Design the end closure for a small vertical roller slide. It goes on each end of the moving carriage, keeps the roller cages from creeping out, and shields the inside.

Take the datum at the middle of the carriage's width, on the fixed bed's face, heights measured away from the bed. The carriage's end face is 61 mm wide and flat from 0.6 to 19 mm high. It has M3 threads at ±21 mm, 10.5 mm high. Between the carriage's sides run two fixed bars, outer faces at ±13.7 mm, tops at 6.6 mm, and a lead screw between them; none may be touched. The cages are 0.75 mm thick and stand centred at ±14.2 mm. At the top of the travel a fixed block comes within 3.8 mm of the carriage's end, screw heads included.

Loads are only a cage's push. Clean-room air. We use 600 a year.

A flat plate does this, and laser cutting needs no die. I use DC01 sheet, 0.76 mm thick, tumbled and blackened. With a button head 1.65 mm high on it, the stack is 2.4 mm, inside the 3.8 mm available.

The outline follows the carriage: 61 mm wide, from 0.6 to 19 mm high, so it rubs on the bed no more than the carriage does. The opening is what matters. It is 28.2 mm wide and reaches 7.3 mm high, which leaves 0.4 mm beside the fixed bars and 0.7 mm over them. Its edges at ±14.1 mm still cover more than half of each cage's thickness, which runs from 13.8 to 14.6 mm, so the cages cannot leave.

Two 3.4 mm holes take the M3 screws. The plate is symmetrical and fits either end.

The part in CadQuery (millimetres):

```python
"""Z carriage plate."""

import cadquery as cq

GAP = 0.6  # between a bed and its carriage; the inner ways stand on a pad of this height
Z_CARRIAGE_W, Z_CARRIAGE_H, Z_CARRIAGE_CHAMFER = 61, 20, 1
PLATE_T, PLATE_CLEAR = 0.76, 0.4
Z_PLATE_SCREW = (21, 10.5)
SCREWS = {2: (0.4, 2.4, 4.2, 3.8, 1.5), 2.5: (0.45, 2.9, 5, 4.5, 2), 3: (0.5, 3.4, 6, 5.5, 2.5), 4: (0.7, 4.5, 7.5, 7, 3)}
SIDES = (-1, 1)

way_face = 13.7  # the grooved face of the inner ways
ceiling = 7.3


def pair(across, up):
    return [(side * across, up) for side in SIDES]


width = Z_CARRIAGE_W
top = Z_CARRIAGE_H - Z_CARRIAGE_CHAMFER
opening = way_face + PLATE_CLEAR

plate = (
    cq.Workplane("XY")
    .polyline([
        (-width / 2, GAP),
        (-opening, GAP),
        (-opening, ceiling),
        (opening, ceiling),
        (opening, GAP),
        (width / 2, GAP),
        (width / 2, top),
        (-width / 2, top),
    ])
    .close()
    .pushPoints(pair(*Z_PLATE_SCREW))
    .circle(SCREWS[3][1] / 2)
    .extrude(PLATE_T)
)

result = plate
```
